Between window and screen frame of a children's player lie a touch glass and a display, each 164 × 97 mm. Three gaps need the same seal: shell to glass, glass to display, display to frame. Each gap is 0.7 mm when the frame is screwed down.

The shell's window is 155 × 87 mm with 2 mm corners, and the lit area is 154 × 86 mm; both share one centre with the panels. Behind the window the shell is flat for 2.8 mm beyond the edge. The seal must keep dust out, cushion the glass against knocks and stay out of sight. It also holds glass and display together during assembly.

Each robot takes three, so plan for 150,000 a year.

One outline can serve all three gaps, so I draw a single frame and cut it from self-adhesive foam. Between glass and display the foam has adhesive on both faces, to bond them before they go into the shell; in the other two gaps one face is enough. So 50,000 a year have adhesive on both faces and 100,000 on one.

The foam is 1 mm thick. In a 0.7 mm gap it is squeezed by 30 %, enough to follow small unevenness in the mouldings without a hard push on the glass.

The opening is 157 × 89 mm with 2.7 mm corners, 1 mm outside the window on each side. An opening only 0.3 mm outside is too little to keep the foam out of sight. The panels have 0.2 mm of play in the shell, so foam stuck on more than 0.1 mm off centre could show, and across the 0.7 mm gap before the glass its edge would be seen from about 23° off straight ahead. With 1 mm, the foam can be stuck on 0.8 mm off centre before it shows from straight ahead, and its edge before the glass is seen only from about 55°. The foam between glass and display reaches 2.8 mm behind the shell. Its edge would be seen from only about 7° with 0.3 mm, and even with 1 mm it is seen from about 24°, so the foam is also black, to be lost in the dark gap.

The web is 2.5 mm wide. Of that, 1.8 mm bears on the shell's flat land.

Outside it measures 162 × 94 mm, 1.5 mm inside the panels' long edges and 1 mm inside the short ones, so it can be stuck on slightly off centre and still not hang over.

The model, in OpenSCAD:

```openscad
// Display gasket.

$fn = 96;

// Black foam, with adhesive on both faces between glass and display, and on one face in the other two gaps
SET_BACK = 1;  // from the window's edge out to the opening, to keep the foam out of sight
WINDOW_W = 155;
WINDOW_H = 87;
OPENING_CORNER = 2.7;
GASKET_T = 1;
GASKET_WEB = 2.5;

eps = 0.01;

module rounded_rectangle(w, h, r) {
    offset(r = r)
        square([w - 2 * r, h - 2 * r], center = true);
}

module gasket() {
    difference() {
        linear_extrude(height = GASKET_T)
            rounded_rectangle(WINDOW_W + 2 * (SET_BACK + GASKET_WEB), WINDOW_H + 2 * (SET_BACK + GASKET_WEB), OPENING_CORNER + GASKET_WEB);
        translate([0, 0, -eps])
            linear_extrude(height = GASKET_T + 2 * eps)
                rounded_rectangle(WINDOW_W + 2 * SET_BACK, WINDOW_H + 2 * SET_BACK, OPENING_CORNER);
    }
}

gasket();
```
